- Closes the filling hole of a chain oil tank on a felling head.
- The hole is an M36 x 2 thread right through a 20 mm wear plate, countersunk 4 mm deep at the outside.
- A flat rubber ring, 60 mm outside and 36.5 mm inside, seals on the plate's outer face. It is 1.7 mm thick when squeezed.
- Tank pressure stays under 0.35 bar.
- Stems, bark and mud strike and scrape this face, so the seal must be sheltered.
- Crews open it daily in the forest, with gloves and a simple hand tool.
- -25 to 50 °C; 60 a year.

Pressure hardly loads this cap: it creeps past the thread as far as the rubber ring, and 0.35 bar on the ring's full 60 mm is about 99 N. Knocks and dirt decide its shape.

It is turned in one piece from S355 bar and zinc-plated. The head is 134 mm across and 18 mm thick, so it overhangs the rubber ring by 37 mm all round and keeps bark off it. The rim has a 3 mm chamfer.

The stem is 28 mm long. Under the squeezed ring it passes the whole plate and leaves 16 mm of engaged thread, eight turns. A 4 mm relief under the head ends the thread inside the countersink, so the head can pull down square on the rubber.

Two blind holes, 8 mm across and 90 mm apart, take a pin spanner. A raised hexagon would be the first thing a stem hits.

The model, in build123d:

```python
"""Filler cap."""

from collections import namedtuple
from build123d import *

Drilling = namedtuple("Drilling", "at along d depth pitch core drill_depth sink")
BASE = (Align.CENTER, Align.CENTER, Align.MIN)
DOWN = (0, 0, -1)
FILLER_D = 134
FILLER_H = 18
FILLER_THREAD = 36
FILLER_STEM = 28
FILLER_RELIEF = 4


def plain(at, along, d, depth, sink=0):
    return Drilling(tuple(at), tuple(along), d, depth, 0, d, depth, sink)


def drill(holes):
    for hole in holes:
        with Locations(Plane(hole.at, z_dir=hole.along)):
            Cylinder(hole.d / 2, hole.depth, align=BASE, mode=Mode.SUBTRACT)
            if hole.core < hole.d:
                Cylinder(hole.core / 2, hole.drill_depth, align=BASE, mode=Mode.SUBTRACT)
            if hole.sink:
                Cone(hole.sink / 2, 0, hole.sink / 2, align=BASE, mode=Mode.SUBTRACT)


def spun(*profile):
    """Revolves a half section (r, z) about z."""
    with BuildSketch(Plane.XZ) as section:
        Polygon(*profile, align=None)
    revolve(section.sketch, axis=Axis.Z)


FILLER_HOLES = [plain((side * 45, 0, FILLER_H), DOWN, 8, 8) for side in (-1, 1)]  # for a pin spanner

r, t = FILLER_D / 2, FILLER_THREAD / 2
with BuildPart() as part:
    spun((0, -FILLER_STEM), (t - 1.5, -FILLER_STEM), (t, 1.5 - FILLER_STEM), (t, -FILLER_RELIEF), (t - 1.6, -FILLER_RELIEF), (t - 1.6, 0), (r - 1, 0), (r, 1), (r, FILLER_H - 3),
         (r - 3, FILLER_H), (0, FILLER_H))
    drill(FILLER_HOLES)

result = part.part
```
